Hoses and a level switch enter each bottle of our plate washer through its stopper. There are four bottles, so 1,600 stoppers a year. Datum: the axis, and the face on the gasket; sizes in mm.

- Neck: 66.6 outside, 59.6 inside at the narrowest.
- Gasket: silicone, 2 thick, 53.5 bore. It must stay on the stopper when the bottle is opened.
- Cap: a loose ring with a 52.6 hole, which presses down at height 3.
- Two hose fittings, M8x1, from above: shank 16, hexagon 14 across flats, each sealed by an O-ring of 8 x 1.5. Hoses 8 across push onto their tails below.
- One float switch from below: M8 stem, 24 long, with a nut 4 high on top and the same O-ring under the stopper. Its float is 22 across and must hang free of hoses and neck.

One of the bottles is under up to 0.5 bar of vacuum. Buffers and infectious waste touch the underside.

Sealing faces come first here, and nearly all of them are round, so the stopper is turned from PP and its three holes are then milled. PP stands up to buffer and waste.

A flange of 66.6 x 3 covers the neck's edge and takes the cap's pressure. Above it a boss of 52 passes through the cap with 0.3 to spare all round. Below, the gasket is stretched into a groove 54 across, and a 1 mm lip on the 56 mm spigot keeps it there. Vacuum helps: 0.05 MPa on the neck's opening presses the stopper down with 140 N.

The body is 17 thick, so the fittings' hose tails come out below, and the float's 24 mm stem still takes its nut.

Each O-ring sits in a counterbore of 12 x 1.2, which squeezes the 1.5 mm cord by a fifth.

The float hangs 13 off the axis, and the hoses stand on the other side at 8/±11. That leaves 8.7 mm between float and hose, and 5.8 to the narrowest neck.

The part in CadQuery (millimetres):

```python
"""Stopper. z = 0 is the face on the gasket."""

import cadquery as cq

NECK_D = 66.6
GASKET_T = 2
STOPPER_FLANGE, STOPPER_BOSS, STOPPER_SPIGOT, STOPPER_GROOVE = (NECK_D, 3), (52, 10), (56, 4), 54
FLOAT_AT = (-13, 0)
FLOAT_HOLE = 8.2
CAP_PORTS = [(8, -11), (8, 11)]
O_RING_SEAT = (12, 1.2)


def turned(points):
    """A turned piece from its outline, as radius and height."""
    return cq.Workplane("XZ").polyline(points).close().revolve(360, (0, 0, 0), (0, 1, 0))


flange, boss, spigot = STOPPER_FLANGE[0] / 2, STOPPER_BOSS[0] / 2, STOPPER_SPIGOT[0] / 2
low, mid, top = -STOPPER_SPIGOT[1], STOPPER_FLANGE[1], STOPPER_FLANGE[1] + STOPPER_BOSS[1]

stopper = turned([(0, low), (spigot - 1, low), (spigot, low + 1), (spigot, -GASKET_T), (STOPPER_GROOVE / 2, -GASKET_T), (STOPPER_GROOVE / 2, 0),
                  (flange, 0), (flange, mid), (boss, mid), (boss, top - 1), (boss - 1, top), (0, top)])
stopper = (
    stopper.faces(">Z").workplane(origin=(0, 0, top))
    .pushPoints(CAP_PORTS)
    .cboreHole(8, *O_RING_SEAT)
)
stopper = (
    stopper.faces("<Z").workplane(origin=(0, 0, low))
    .pushPoints([FLOAT_AT])
    .cboreHole(FLOAT_HOLE, *O_RING_SEAT)
)

result = stopper
```
